An aluminium end casting needs a durable seat for the locating bearing of a servo motor, and this ring provides it. Measured from the ring's front face, the ball bearing, 72 mm outside and 19 wide, occupies 5.5 to 24.5 mm. It must have no end play. A bevelled retaining ring, 2.5 mm thick with a 15 degree bevel on its front side and 75 mm across when seated, holds it from the front. The finished rotor, 64.6 mm across, has to pass through from the front before the bearing seats. The casting's hub is 83 mm outside, and the space behind ends at 28.5 mm. The seat carries 1,135 N radially and up to 160 N along the shaft, between 0 and 110 °C, and must run true with the casting's mounting pilot. The yearly need is 8,000.

Steel keeps the bearing's fit when hot. An aluminium seat would open by 11e-6 x 72 x 90 = 0.07 mm over a 90 K rise. S355 tube is close to the finished shape, so the ring is turned from it.

It goes into the casting die with 0.5 mm of stock a side in the bore. The seat is finished afterwards in one chucking with the pilot, which removes casting distortion and gives the concentricity.

The shoulder's bore is 65.5 mm. It passes the rotor with 0.45 mm a side and leaves a step 3.2 mm high for the bearing. The retaining groove has a matching 15 degree front flank, so the spring ring wedges rearward and takes up the end play. Its root is 76.5 mm across, leaving 1.25 mm of steel inside the 79 mm outside. A groove 4 mm wide and 0.8 deep round the outside fills with aluminium and stops the ring from moving lengthwise.

CAD program (CadQuery, mm):

```python
"""Front bearing ring."""

import math
import cadquery as cq

NOSE_R = 0.4  # inside corners of turned pieces
FRONT_BEARING, FRONT_BEARING_Z = (30, 72, 19), 6.5
FRONT_RING_D, FRONT_RING_Z, FRONT_RING_L, SHOULDER_D = 79, 1, 27.5, 65.5
KEYING_W, KEYING_DEPTH = 4, 0.8  # the groove that locks a ring in its casting
FRONT_SEAT_D = FRONT_BEARING[1] - 0.005
BORE_CLIP_D = 75
BORE_CLIP_EDGE = 1.9
BORE_CLIP_BEVEL = 15
BORE_GROOVE_D = 76.5
BORE_GROOVE_W = 2


def tan(degrees):
    return math.tan(math.radians(degrees))


FRONT_KEYING_Z = 11  # along the ring

outside, keying_root = FRONT_RING_D / 2, FRONT_RING_D / 2 - KEYING_DEPTH
seat, shoulder, root = FRONT_SEAT_D / 2, SHOULDER_D / 2, BORE_GROOVE_D / 2
face = FRONT_BEARING_Z - FRONT_RING_Z
seat_end = face + FRONT_BEARING[2]
mouth_z, root_z = (face - BORE_CLIP_EDGE + (radius - BORE_CLIP_D / 2) * tan(BORE_CLIP_BEVEL) for radius in (seat, root))

result = (
    cq.Workplane("XZ")
    # The outside of a bearing ring, front to rear.
    .moveTo(outside, 0)
    .lineTo(outside, FRONT_KEYING_Z)
    .lineTo(keying_root, FRONT_KEYING_Z)
    .lineTo(keying_root, FRONT_KEYING_Z + KEYING_W)
    .lineTo(outside, FRONT_KEYING_Z + KEYING_W)
    .lineTo(outside, FRONT_RING_L)
    # Shoulder, retaining groove and seat, rear to front.
    .lineTo(shoulder, FRONT_RING_L)
    .lineTo(shoulder, seat_end)
    .lineTo(seat - NOSE_R, seat_end)
    .tangentArcPoint((NOSE_R, -NOSE_R))
    .lineTo(seat, root_z + BORE_GROOVE_W)
    .lineTo(root, root_z + BORE_GROOVE_W)
    .lineTo(root, root_z)
    .lineTo(seat, mouth_z)
    .lineTo(seat, 0.3)
    .lineTo(seat + 0.3, 0)
    .close()
    .revolve(360, (0, 0, 0), (0, 1, 0))
)
```
